An oil-sealed vacuum pump parts its chamber into three cells with sliding vanes, 4,500 a year in all, which must follow the bore without springs at 1,440 rpm. Taking the rotor's axis as datum, each vane slides in a 5 mm slot whose middle plane passes 18 mm beside the axis; the slot opens at the rotor's 45.96 mm radius and ends 6 mm beyond the point nearest the axis, where oil needs some 6 mm of room under the vane. The bore is 110 mm across with its centre 9 mm from the datum, the end covers stand 90 mm apart, and a vane may have 1.6 bar across it in hot oil with some water vapour.

Phenolic laminate is light, slides well on oiled iron and can be milled from plate. A vane weighs about 25 g, so at full reach spin presses it out with 0.025 × 150.8² × 0.041 = 23 N. That and the push of the oil under it are meant to keep it on the bore without a spring, which is to be tested.

It is 42 mm high. Over its 19 mm of travel at least 21 mm stays in the slot, and the oil keeps over 6 mm below it. With 21 mm standing out, 1.6 bar bends it at the slot's mouth with 6 × (0.16 × 21² / 2) / 4.9² = 8.8 MPa.

Because the slot lies beside the axis, the tip meets the bore at a slant of 8° to 31°. The tip is therefore rounded to one side only, at 8 mm radius. That arc spans 38° and keeps the contact off its edges.

Laminate swells in hot oil, so the vane is 4.9 mm thick in the 5 mm slot and 89.8 mm long between the covers.

The part in build123d (millimetres):

```python
"""Vane, drawn from its own tip and not from the rotor's axis.

Y = 0 is level with the tip's high edge, and Y points outward along the slot.
X runs along the rotor, and the face at -Z, with the high edge, lies toward its axis.
"""

from build123d import *

STAGE_L = 90
VANE_SLOT = 5
VANE_H, TIP_R = 42, 8  # over half of a vane stays in its slot
VANE_T, VANE_L = VANE_SLOT - 0.1, STAGE_L - 0.2  # laminate grows in hot oil


def patch(x, y):
    """A rectangle between two x and two y, inside a BuildSketch."""
    with Locations((sum(x) / 2, sum(y) / 2)):
        Rectangle(x[1] - x[0], y[1] - y[0])


with BuildPart() as p:
    with BuildSketch(Plane.YZ):  # the tip is rounded to one side, as it meets the bore at a slant
        with Locations((-TIP_R, -VANE_T / 2)):
            Circle(TIP_R)
        patch((-VANE_H, -TIP_R), (-VANE_T, VANE_T))
        Rectangle(2 * VANE_H, VANE_T, mode=Mode.INTERSECT)
    extrude(amount=VANE_L / 2, both=True)

result = p.part
```
